Users of an exercise machine want a bottle, up to 65 mm in diameter, at hand behind the mast, and this part holds it and closes the top of a moulded housing. From the mast's centre the housing reaches from 5 to 150 mm rearward, is 100 mm wide with 48 mm rear corners, and has a notch round the mast's nose, which is 50 mm wide and ends 50 mm back; it is 72 mm deep, with a boss for a 4.2 mm tapping screw 100 mm back and 55 mm below its rim. Plan for sweat and spills, 20,000 a year, and moulds that open along one line.

A lid with a cup sunk in it does both jobs in one moulding. The cup is 74 mm wide at the top and about 71 mm at the bottom, through one degree of draft, so a 65 mm bottle drops in easily. It is some 66 mm deep from the lid's top, enough to keep the bottle upright.

The cup's 2.5 mm floor rests on the housing's boss. A single screw through its centre holds the whole part, and the bottle hides it.

The lid repeats the housing's outline, drawn in by 0.6 mm so that it never overhangs, and its arms reach round the mast. A 14 mm skirt stiffens it, and the top edge is rounded to 5 mm for the hand.

Cup, skirt and screw hole all lie along one line, so a two-part mould is enough. The material is ABS with a 2.5 mm wall.

The model, in OpenSCAD:

```openscad
// Tray.

$fn = 96;

DRAFT = 1;
WALL = 2.5;
SCREW_HOLE = 4.6; // for 4.2 mm tapping screws
TRAY_NOTCH = -50.2;
CUP_X = -100;
CUP_D = 74;
CUP_DEEP = 55;

FILLET_STEPS = 10;
TIP_STEPS = 12;
eps = 0.01;

// points of an arc about [x, y]
function arc(x, y, r, from, to, steps = $fn / 4) = [
    for (i = [0:steps])
        let (a = from + (to - from) * i / steps)
        [x + r * cos(a), y + r * sin(a)]
];

// The tray's rim, drawn in by inset.
function outline(inset) =
    let (
        back = -150 + inset, front = -5 - inset, side = 50 - inset,
        notch_x = TRAY_NOTCH - inset, notch_y = 26 + inset,
        r_back = 48 - inset, r_tip = 9 - inset, r_notch = 25.5 + inset
    )
    concat(
        arc(back + r_back, r_back - side, r_back, 180, 270),
        arc(front - r_tip, r_tip - side, r_tip, 270, 360, TIP_STEPS),
        arc(front - r_tip, -notch_y - r_tip, r_tip, 0, 90, TIP_STEPS),
        arc(notch_x + r_notch, r_notch - notch_y, r_notch, 270, 180),
        arc(notch_x + r_notch, notch_y - r_notch, r_notch, 180, 90),
        arc(front - r_tip, notch_y + r_tip, r_tip, 270, 360, TIP_STEPS),
        arc(front - r_tip, side - r_tip, r_tip, 0, 90, TIP_STEPS),
        arc(back + r_back, side - r_back, r_back, 90, 180)
    );

// A drafted block from Z = bottom with a rounded top edge; with wall, the room inside it.
module tray_form(wall, bottom = 0) {
    high = 14 - wall;
    r = 5 - wall;
    rim = wall + 0.6;

    // [inset, z] of each ring, up the wall and over the rounded edge
    rings = concat(
        [[rim + bottom * tan(DRAFT), bottom]],
        arc(rim + (high - r) * tan(DRAFT) + r / cos(DRAFT), high - r, r,
            180 - DRAFT, 90, FILLET_STEPS)
    );
    n = len(outline(0));
    last = len(rings) - 1;

    polyhedron(
        points = [for (ring = rings) for (p = outline(ring[0])) [p[0], p[1], ring[1]]],
        faces = concat(
            [[for (i = [0:n - 1]) i]],
            [for (k = [0:last - 1]) for (i = [0:n - 1])
                let (j = (i + 1) % n, low = k * n, up = low + n)
                for (triangle = [[low + i, up + i, up + j], [low + i, up + j, low + j]])
                    triangle],
            [[for (i = [n - 1:-1:0]) last * n + i]]
        ),
        convexity = 6
    );
}

// The cup's inside, grown by wall, from Z = 20 down.
module cup(wall) {
    r = CUP_D / 2 + wall;
    high = 20 + CUP_DEEP - WALL + wall;
    fillet = 6 + wall;

    translate([CUP_X, 0, 20])
        rotate_extrude()
            polygon(concat(
                [[0, 0], [0, -high]],
                arc(r - (high - fillet) * tan(DRAFT) - fillet / cos(DRAFT), fillet - high, fillet,
                    -90, -DRAFT, FILLET_STEPS),
                [[r, 0]]
            ));
}

// the cup's wall ends within the tray's top
module cup_top() {
    translate([CUP_X - 60, -60, 13])
        cube([120, 120, 20]);
}

module screw_hole() {
    translate([CUP_X, 0, -80])
        cylinder(d = SCREW_HOLE, h = 40);
}

module tray() {
    difference() {
        union() {
            difference() {
                tray_form(0);
                tray_form(WALL, -eps);
            }
            difference() {
                cup(WALL);
                cup_top();
            }
        }
        cup(0);
        screw_hole();
    }
}

tray();
```
